This is one half of a housing that keeps both legs of a heated sensor tube at one temperature, within about 0.2 K. The other half bolts on from the −y side with two M2 x 8 screws, 4 mm of them inside it.

Datum: the tube's plane is y 0, and z counts from the body's top. The tube is 0.4 thick, a U with legs at x ±9, top run at z 22 and bends of 3. Two coils, 0.55 across, cover x ±4 of the top run and give 0.06 W together; air must not circulate round them. A board of 11.6 x 7 x 0.8 sits below the coils, and three wires leave it toward +y.

The half stands on a base at z 7, with an M2 thread at (7.5, 8) and a 7 mm screw head at (0, 8) to clear. Room: 30 long, 12.5 deep, up to z 29. 3,000 a year.

Even temperature calls for aluminium. If all 0.06 W crossed the pocketed middle of this half, 35 mm² over 12 mm, the difference would be 0.06 x 12/(0.2 x 35) = 0.1 K. In stainless steel it would be over 1 K.

The section is an angle, with a wall 4 thick and a foot 12 x 3, so it is extruded in 6063, sawn to 28 mm and milled from the open sides.

A groove 0.22 deep follows the tube. With its twin it leaves 0.04 over the 0.4 tube, and its 1.5 width gives room for heat-conducting glue. The coils lie in a nook only 1 mm deep, too shallow for air to circulate. Below it a pocket 3 deep takes the board, and a slot of 8 x 3 lets the wires out.

Two tapped M2 holes, 23.5 apart, take the other half's screws. The foot has one M2 clearance hole and an open notch of 7.5 for the screw head.

The part in CadQuery (millimetres):

```python
"""Sensor case."""

import cadquery as cq

HEAD_SEAT_D = 7.5
TAP_PITCH = 18
TUBE_H = 22
TUBE_R = 3
TUBE_Z = 0.1  # height of the tube's two ends
BASE_T = 7
BASE_PITCH = 16
CASE_L, CASE_H, CASE_T, FOOT_W, FOOT_Z, FOOT_SCREW = 28, 25, 4, 12, BASE_T + 3, (7.5, 8)
CASE_SECTION = [(0, BASE_T), (FOOT_W, BASE_T), (FOOT_W, FOOT_Z), (CASE_T, FOOT_Z), (CASE_T, CASE_H), (0, CASE_H)]
CASE_SCREW_PITCH, CASE_SCREW_Z, M2_HOLE = 23.5, 17, 2.2
ROOM_L, ROOM_H, ROOM_Z, ROOM_R, ROOM_DEPTH = 12, 10, 14.5, 1.6, 3
NOOK_H, NOOK_Z, NOOK_DEPTH = 7, 20, 1  # round the coils, too narrow for the air to circulate
GROOVE_W, GROOVE_DEPTH = 1.5, 0.22
WINDOW_L, WINDOW_W, WINDOW_Z = 8, 3, 13


def tube_path():
    x = TAP_PITCH / 2
    return (
        cq.Workplane("XZ")
        .moveTo(-x, TUBE_Z)
        .lineTo(-x, TUBE_H - TUBE_R)
        .tangentArcPoint((-x + TUBE_R, TUBE_H), relative=False)
        .lineTo(x - TUBE_R, TUBE_H)
        .tangentArcPoint((x, TUBE_H - TUBE_R), relative=False)
        .lineTo(x, TUBE_Z)
    )


def pocket(height, z, depth):
    outline = cq.Sketch().rect(ROOM_L, height).vertices().fillet(ROOM_R)
    return cq.Workplane("XZ", origin=(0, 0, z)).placeSketch(outline).extrude(-depth)


def sensor_half(screw_hole):
    """One half of the sensor's case; it lies on the +y side of the tube."""
    half = cq.Workplane("YZ").polyline(CASE_SECTION).close().extrude(CASE_L / 2, both=True)
    groove = (
        cq.Workplane("XY", origin=(-TAP_PITCH / 2, 0, TUBE_Z))
        .rect(GROOVE_W, 2 * GROOVE_DEPTH)
        .sweep(tube_path())
    )
    head_seat = (
        cq.Workplane("XY")
        .center(0, (BASE_PITCH + HEAD_SEAT_D) / 2)
        .slot2D(2 * HEAD_SEAT_D, HEAD_SEAT_D, 90)
        .extrude(FOOT_Z)
    )
    foot_hole = cq.Workplane("XY").center(*FOOT_SCREW).circle(M2_HOLE / 2).extrude(FOOT_Z)
    case_holes = (
        cq.Workplane("XZ")
        .pushPoints([(-CASE_SCREW_PITCH / 2, CASE_SCREW_Z), (CASE_SCREW_PITCH / 2, CASE_SCREW_Z)])
        .circle(screw_hole / 2)
        .extrude(-CASE_T)
    )
    return (
        half.cut(groove)
        .cut(pocket(ROOM_H, ROOM_Z, ROOM_DEPTH))
        .cut(pocket(NOOK_H, NOOK_Z, NOOK_DEPTH))
        .cut(head_seat)
        .cut(foot_hole)
        .cut(case_holes)
    )


window = cq.Workplane("XZ").center(0, WINDOW_Z).slot2D(WINDOW_L, WINDOW_W).extrude(-CASE_T)
case = sensor_half(2).cut(window)

result = case
```
